Design the pinion that passes a servo's drive from its first gear wheel to the second. Heights are from the pinion's lower face.

- It turns on a fixed, hardened 2.0 mm pin at about 3,100 rpm, greased.
- The first wheel, from height 0 to 1.2, drives it through a socket with eleven tooth-shaped recesses of module 0.3, 3.735 mm across their tips. The pinion enters that socket from above and must stay in it.
- It drives a 49-tooth wheel of module 0.3, 20°, profile shift −0.4, whose axis is 9.0 mm away and whose teeth lie from height 1.65 to 2.85.
- The torque at stall is 62 mN m.
- Thrust faces below and above leave a space 3.4 mm high, from −0.1 to 3.3.
- 50,000 are needed a year.

At 9.0 mm and module 0.3 the two gears share 60 teeth, which leaves 11 here. The wheel's shift of −0.4 calls for +0.4, and this helps twice: it prevents undercut, and it raises the root circle from 2.55 to 2.79 mm. Round the 2.03 mm bore that leaves a rim of 0.38 mm.

The tooth force is 62 mN m / 1.65 mm = 38 N, or about 300 MPa at the root over the 1.2 mm mesh. With so thin a rim and steady sliding on the pin, the pinion is hobbed from stainless steel 420 and hardened.

The same teeth also make the joint. Over the lower 1.2 mm they are turned down to 3.75 mm, 0.015 mm over the wheel's socket, with a chamfer to lead in. The step above, up to the full 4.14 mm, stops the pinion at its depth. The total length of 3.2 mm leaves 0.2 mm of end play. Both mouths of the bore are chamfered.

CAD program (build123d, mm):

```python
"""First pinion."""

import math
from collections import namedtuple
from build123d import *

BACKLASH = 0.01  # off the thickness of each tooth
FAST_BACKLASH = 0.04  # the same, for the first wheel
Gear = namedtuple("Gear", "module teeth shift width backlash", defaults=[BACKLASH])
PRESSURE_ANGLE = 20
FIRST_WHEEL = Gear(0.3, 45, -0.3, 1.2, FAST_BACKLASH)
FIRST_PINION = Gear(0.3, 11, 0.4, 3.2)
PIN_D = 2
FAST_BORE = PIN_D + 0.03
BORE_LEAD = 0.6  # modules, at both ends of a pinion's bore
STUB = 1.5  # modules by which a pinion's stubbed end is larger than its pitch circle
STUB_LEAD = 0.15


def polar(r, degrees):
    return r * math.cos(math.radians(degrees)), r * math.sin(math.radians(degrees))


def section(points):
    """The half section of a round piece, from (diameter, z) points."""
    with BuildSketch(Plane.XZ) as sketch:
        with BuildLine():
            Polyline(*[(d / 2, z) for d, z in points], close=True)
        make_face()
    return sketch.sketch


def tip_d(gear):
    return gear.module * (gear.teeth + 2 + 2 * gear.shift)


def root_d(gear):
    return gear.module * (gear.teeth - 2.5 + 2 * gear.shift)


def pitch_d(gear):
    return gear.module * gear.teeth


def stub_d(pinion):
    return pitch_d(pinion) + STUB * pinion.module


def half_pitch(gear):
    return 180 / gear.teeth


def half_tooth(gear, r):
    """Half the angle of a tooth at radius r."""
    angle = math.radians(PRESSURE_ANGLE)
    there = math.acos(min(1, gear.module * gear.teeth / 2 * math.cos(angle) / r))
    thickness = math.pi / 2 + 2 * gear.shift * math.tan(angle) - gear.backlash / gear.module
    return math.degrees(thickness / gear.teeth + math.tan(angle) - angle - math.tan(there) + there)


def tooth_gaps(gear):
    """All the gaps of a gear that has a tooth on +x."""
    root, past = root_d(gear) / 2, tip_d(gear) / 2 + gear.module / 10
    start = max(root, gear.module * gear.teeth / 2 * math.cos(math.radians(PRESSURE_ANGLE)))
    radii = [start + (past - start) * k / 5 for k in range(6)]
    left = [polar(r, half_pitch(gear) - half_tooth(gear, r)) for r in radii]
    right = [(x, -y) for x, y in left]
    foot = polar(root, half_pitch(gear) - half_tooth(gear, start))
    with BuildSketch() as gap:
        with BuildLine():
            Spline(*left)
            Polyline(left[-1], (past + gear.module / 10, 0), right[-1])
            Spline(*right)
            if start > root:
                Line(foot, left[0])
                Line((foot[0], -foot[1]), right[0])
            ThreePointArc(foot, (root, 0), (foot[0], -foot[1]))
        make_face()
    with BuildSketch() as gaps:
        with PolarLocations(0, gear.teeth, half_pitch(gear)):
            add(gap.sketch)
    return gaps.sketch


def pinion_profile(gear, stub_h):
    """The outside of a pinion's blank, from its stubbed end."""
    stub = stub_d(gear)
    return [(stub - 2 * STUB_LEAD, 0), (stub, STUB_LEAD), (stub, stub_h), (tip_d(gear), stub_h), (tip_d(gear), gear.width)]


def bore_mouth(pinion, bore):
    return bore + 2 * BORE_LEAD * pinion.module


gear = FIRST_PINION
stub_h = FIRST_WHEEL.width
bore = FAST_BORE

mouth = bore_mouth(gear, bore)
lead = (mouth - bore) / 2
with BuildPart() as pinion:
    revolve(section([(bore, lead), (mouth, 0), *pinion_profile(gear, stub_h), (mouth, gear.width), (bore, gear.width - lead)]))
    extrude(tooth_gaps(gear), gear.width, mode=Mode.SUBTRACT)

result = pinion.part
```
